Needle valves let gas in and out of a glove box's chamber and its antechamber. Each valve needs a rigid, vacuum-tight mount on the outside. 800 mounts are needed a year, all alike.

- Two stand on a flat 8 mm wall and two on top of a 220 mm tube with a 5 mm wall. Both are 304 stainless with a 9.2 mm hole. Nothing may stand out inside the tube.
- The valve has a male G1/4 thread, 9.5 mm long, of which 8.5 goes in. It is set in thread sealant. Its narrowest passage is 4 mm.
- The valve's stem lies across the mount's axis, 14 mm beyond the mouth, and carries a 46 mm handwheel.
- On the tube, a gauge socket 14 mm across and 18 high stands 55 mm away. As the valve is screwed in, its wheel sweeps over that socket.
- Shutting the valve puts 0.6 N m on the mount, as bending.
- Full vacuum inside; room air, water and 70% ethanol outside.

The handwheel sets the height. Its lowest edge is 23 - 14 = 9 mm below the mouth, and it must pass over an 18 mm socket. The mouth stands 29 mm high, so the wheel clears by 2 mm.

Only the top 16 mm need the full 18 mm diameter, which leaves 2.4 mm of wall round the G1/4 thread. Below that is an 11 mm neck, 13 long. With its 6 mm bore it sees 600 / 119 = 5 MPa when the valve is shut.

A 9 mm spigot centres the stub in its hole, and the neck's shoulder rests on the wall. The spigot is 5 mm long, as thick as the tube's wall, so it does not stand out inside.

The 6 mm bore is wider than the valve's 4 mm passage and does not throttle it. The thread is 10.5 mm deep for the 8.5 that goes in.

I turn the stub from 304 because it is welded to 304. It is powder coated with the box, with the thread masked.

The model, in build123d:

```python
"""Valve stub."""

from build123d import *

ON_BASE = (Align.CENTER, Align.CENTER, Align.MIN)
G14 = 13.16
G14_PITCH = 1.337
SPIGOT_D = 9
SPIGOT_L = 5
STUB_NECK = 11
STUB_NECK_L = 13
STUB_BORE = 6
BOSS_D = 18
BOSS_L = 16
BOSS_TAP = 10.5


def stack(steps, z=0):
    """Adds round steps (diameter, length), one on the other."""
    for d, length in steps:
        with Locations((0, 0, z)):
            Cylinder(d / 2, length, align=ON_BASE)
        z += length


def bore(d, start, end, places=((0, 0),)):
    """Cuts holes along Z."""
    with Locations(*[(x, y, (start + end) / 2) for x, y, *_ in places]):
        Cylinder(d / 2, abs(end - start), mode=Mode.SUBTRACT)


def tapped(d, pitch, top, depth, places=((0, 0),)):
    """Cuts blind threads, drilled two pitches deeper."""
    bore(d, top, top - depth, places)
    bore(round(d - pitch, 1), top, top - depth - 2 * pitch, places)


def rim(part, z, d):
    """The round edge of that diameter at that height."""
    return [e for e in part.edges().filter_by(GeomType.CIRCLE) if abs(e.arc_center.Z - z) < 1e-4 and abs(2 * e.radius - d) < 1e-4]


top = STUB_NECK_L + BOSS_L
with BuildPart() as stub:
    stack([(SPIGOT_D, SPIGOT_L), (STUB_NECK, STUB_NECK_L), (BOSS_D, BOSS_L)], -SPIGOT_L)
    chamfer(rim(stub, top, BOSS_D), 0.5)
    bore(STUB_BORE, -SPIGOT_L, top)
    tapped(G14, G14_PITCH, top, BOSS_TAP)

result = stub.part
```
